- Holds the folding rear left arm of a drone on the side beam of its frame.
- Datum: the middle of the hinge bolt, 10 mm in diameter. It lies 28 mm outboard of the beam's flat outer face, at the beam's mid-height. Seen square to the beam, the bolt's top leans 4.7° inward and 17.9° rearward.
- Beam screws: M6, level with the datum and 26 mm forward of it, 17 mm above and below the beam's axis. Two 6 mm pins 13 mm forward, at ±19 mm.
- The arm's root turns on two flanged bushes. Their flanges, 18 mm across, end ±30 mm from the datum along the bolt; around them the root itself ends at ±29 mm. Open, the arm points 39° rearward of square outboard; it folds forward by 128°.
- The open arm must stop on its rear flank, 46 mm from the bolt and 26 to 46 mm along the arm.
- A lock lever 59.6 mm wide swings on a 6 mm pin parallel to the bolt, 40 mm along the arm and 61 mm to its rear.
- Load: 428 N of lift, 730 mm out.
- 30,000 a year; rain and spray.

The bolt is skewed to the beam in two directions. Casting puts those angles into the die, so only the holes and two small faces are machined. The material is A380, painted.

Two plates straddle the arm's root, 61.2 mm apart, which also lets the lever swing between them. Around the bolt they are milled to 60.2 mm, leaving 0.1 mm a side for the arm.

Bosses make each plate 7.9 mm thick at the bolt. The lift's moment of 312 N m acts over 68 mm between the plates' middles, so each takes 4.6 kN: 58 MPa on 10 x 7.9 mm. Both bolt holes are reamed in line.

An 8 mm web lies on the beam and takes the screws and pins. A 7 mm wall between the plates is the stop. Its middle is set back by 1 mm, so the arm bears on two pads close to the stiff plates. Two slides, from outboard and from the beam's side, form the room between the plates.

CAD program (FreeCAD, mm):

```python
"""Rear left fork, drawn upside down: from the middle of the hinge bolt, x points away from the beam, y forward and z down the bolt."""

import math
import FreeCAD as App
import Part
from FreeCAD import Vector

X, Y, Z = Vector(1, 0, 0), Vector(0, 1, 0), Vector(0, 0, 1)
UP, DOWN, SIDES = (0, 0, 1), (0, 0, -1), (1, -1)
FRONT_HINGE = Vector(216, 255, 490)
REAR_HINGE = Vector(216, -324, 580)
REAR_END, REAR_HEADING, REAR_RISE, REAR_HINGE_ROLL = -1, -39, -2, 10
TUBE_OFFSET = 17
HINGE_D = 10
SOCKET_HALF = 29
FORK_SEAT, FORK_FACED, FORK_GAP, FORK_TOP, FORK_BOSS, FORK_END, FORK_WEB = 30.1, 11, 30.6, 37, 38, 48, 8
STOP_Y = -TUBE_OFFSET - SOCKET_HALF
STOP_X, STOP_T, STOP_PAD, STOP_RELIEF = (26, 46), 7, 21, 1  # the arm's root bears only on two pads beside the fork's plates
LOCK_PIN = (40, -61)
LOCK_D = 6
BEAM_OUT = 188
HINGE_SPAN = (FRONT_HINGE - REAR_HINGE).Length
SLOPE = math.degrees(math.asin((REAR_HINGE.z - FRONT_HINGE.z) / HINGE_SPAN))
BEAM = App.Placement(Vector(0, (FRONT_HINGE.y + REAR_HINGE.y) / 2, (FRONT_HINGE.z + REAR_HINGE.z) / 2), App.Rotation(X, -SLOPE))
CORNER_BOLTS = [(back, row) for back in (0, 26) for row in (17, -17)]
CORNER_PINS = [(13, 19), (13, -19)]
DOWEL_D = 6
YZ = App.Placement(Vector(0, 0, 0), App.Rotation(Vector(1, 1, 1), 120))  # x along y, y along z
SWING = App.Placement(Vector(0, 0, 0), App.Rotation(Z, -abs(REAR_HEADING)))


def spot(place, *point):
    return place.multVec(Vector(*point))


def heading(place, way):
    return place.Rotation.multVec(Vector(*way))


def placed(place, shape):
    return shape.transformed(place.toMatrix())


def rod(start, end, d, draft=0):
    """A round bar, d across at its start, that narrows by the draft."""
    run = end - start
    if draft:
        return Part.makeCone(d / 2, d / 2 - run.Length * math.tan(math.radians(draft)), run.Length, start, run)
    return Part.makeCylinder(d / 2, run.Length, start, run)


def post(at, z0, z1, d, draft):
    return rod(Vector(*at, z0), Vector(*at, z1), d, draft)


def oblong(x0, x1, y0, y1):
    return [(x0, y0), (x1, y0), (x1, y1), (x0, y1)]


def centred(length, width, x=0, y=0):
    return oblong(x - length / 2, x + length / 2, y - width / 2, y + width / 2)


def profile(outline, z, r=0, inset=0):
    """A wire at z through the outline's corners, rounded by r and then moved inwards by the inset."""
    corners = [Vector(x, y, z) for x, y in outline]
    if sum(a.cross(b).z for a, b in zip(corners, corners[1:] + corners[:1])) < 0:
        corners.reverse()
    bends = []
    for before, at, after in zip(corners[-1:] + corners[:-1], corners, corners[1:] + corners[:1]):
        n1 = Z.cross(at - before).normalize()
        n2 = Z.cross(after - at).normalize()
        mitre = (n1 + n2) * (1 / (1 + n1.dot(n2)))
        if r:
            bend = math.copysign(r, n1.cross(n2).z)  # negative in an inner corner
            centre = at + mitre * bend
            middle = (n1 + n2).normalize()
            bends.append([centre - n * (bend - inset) for n in (n1, middle, n2)])
        else:
            bends.append([at + mitre * inset])
    edges = []
    for bend, following in zip(bends, bends[1:] + bends[:1]):
        if r:
            edges.append(Part.Arc(*bend).toShape())
        edges.append(Part.LineSegment(bend[-1], following[0]).toShape())
    return Part.Wire(edges)


def slab(outline, z0, z1, draft=0, r=0):
    """An outline (corners) at z0, extruded to z1 and narrowing by the draft."""
    if draft:
        inset = abs(z1 - z0) * math.tan(math.radians(draft))
        return Part.makeLoft([profile(outline, z0, r), profile(outline, z1, r, inset)], True, True)
    return Part.Face(profile(outline, z0, r)).extrude(Vector(0, 0, z1 - z0))


def both_ways(outline, half, draft, r=0):
    """A slab with its parting line at z = 0."""
    return slab(outline, 0, half, draft, r).fuse(slab(outline, 0, -half, draft, r))


def beyond(point, normal):
    """All that lies past a plane."""
    return placed(App.Placement(point, App.Rotation(Z, normal)), Part.makeBox(4000, 4000, 2000, Vector(-2000, -2000, 0)))


def drilled(bores):
    """What drills and reamers take away."""
    out = []
    for at, along, d, depth in bores:
        along = Vector(*along).normalize()
        out.append(rod(at - along, at + along * depth, d))
    return out


def fork_place():
    """At the hinge, x away from the side beam."""
    turn = App.Rotation(Z, REAR_HEADING) * App.Rotation(Y, -REAR_RISE) * App.Rotation(X, REAR_HINGE_ROLL)
    return App.Placement(REAR_HINGE, turn * App.Rotation(Z, abs(REAR_HEADING)))


def corner_bolts(end, x, pattern=CORNER_BOLTS):
    return [spot(BEAM, x, end * (HINGE_SPAN / 2 - back), row) for back, row in pattern]


def flank(z):
    return (STOP_Y + z * math.tan(math.radians(1)), z)


def fork_slides():
    """The room between the fork's plates, from outboard and from the beam's side."""
    to_fork = fork_place().inverse()
    inward = heading(to_fork, (-1, 0, 0))
    half = [(STOP_Y - STOP_RELIEF, STOP_PAD - 3), flank(STOP_PAD), flank(40), (STOP_Y - STOP_T, 40)]
    stop = placed(SWING * YZ, slab(half + [(y, -z) for y, z in half[::-1]], *STOP_X))
    near, far = spot(SWING, STOP_X[0], STOP_Y - STOP_RELIEF, 0), spot(SWING, STOP_X[1], STOP_Y - STOP_T, 0)
    crest = spot(SWING, STOP_X[0], flank(40)[0], 0)
    behind = slab([(-80, -10.5), (-15, -12.2), (crest.x, crest.y), (near.x, near.y), (far.x, far.y), (far.x, -130), (-80, -130)], -50, 50)
    outer = placed(YZ, slab(oblong(-110, 70, -FORK_GAP, FORK_GAP), -30, 130, -1))
    inner = placed(YZ, slab(oblong(-110, 0, -FORK_GAP, FORK_GAP), 25, -60, -1))
    seats = [placed(YZ, slab(oblong(-10, 10, side * (FORK_SEAT - 1), side * 40), -40, 10, 1)) for side in SIDES]
    outer = outer.cut(behind).cut(stop).cut(beyond(spot(to_fork, BEAM_OUT + FORK_WEB, 0, 500), inward))
    for seat in seats:
        outer = outer.cut(seat)
    return outer, inner.common(behind).cut(stop), beyond(spot(to_fork, BEAM_OUT, 0, 500), inward)


def plan(*points):
    return [tuple(spot(SWING, x, y, 0))[:2] for x, y in points]


def fork_blank():
    blank = both_ways([(-40, -13), (-19, -13), *plan((20, STOP_Y - STOP_T - 2), (32, STOP_Y - STOP_T - 3), (33, LOCK_PIN[1] - 9), (FORK_END + 1, LOCK_PIN[1] - 9), (FORK_END + 1, 17), (4, 17)), (-16, 44), (-40, 44)], FORK_TOP, 1, 4)
    for side in SIDES:
        blank = blank.cut(slab(plan((16, -26), (42, -26), (42, 11), (16, 11)), side * (FORK_TOP + 1), side * (FORK_TOP - 1), 10, 3))  # panel for the arm's number
        for at, d in zip(plan((0, 0), LOCK_PIN), (24, 13)):
            blank = blank.fuse(post(at, side * (FORK_TOP - 1), side * FORK_BOSS, d, 8))
    for room in fork_slides():
        blank = blank.cut(room)
    return blank.removeSplitter()


def fork_bores():
    to_fork, pin = fork_place().inverse(), spot(SWING, *LOCK_PIN, FORK_BOSS)
    outward = heading(to_fork, (1, 0, 0))
    return [(Vector(0, 0, FORK_BOSS), DOWN, HINGE_D, 2 * FORK_BOSS + 1), (pin, DOWN, LOCK_D + 0.1, 12), (Vector(pin.x, pin.y, -FORK_BOSS), UP, LOCK_D + 0.1, 12),
            *((spot(to_fork, *at), outward, 6.6, FORK_WEB + 1) for at in corner_bolts(REAR_END, BEAM_OUT)),
            *((spot(to_fork, *at), outward, DOWEL_D, FORK_WEB + 1) for at in corner_bolts(REAR_END, BEAM_OUT, CORNER_PINS))]


def make_rear_right_fork():
    """With the seats of both bushes milled flat."""
    piece = fork_blank()
    for tool in drilled(fork_bores()):
        piece = piece.cut(tool)
    return piece.cut(slab(centred(2 * FORK_FACED, 2 * FORK_FACED), -FORK_SEAT, FORK_SEAT)).removeSplitter()


shape = make_rear_right_fork()

result = shape.mirror(Vector(0, 0, 0), Z)
Part.show(result)
```
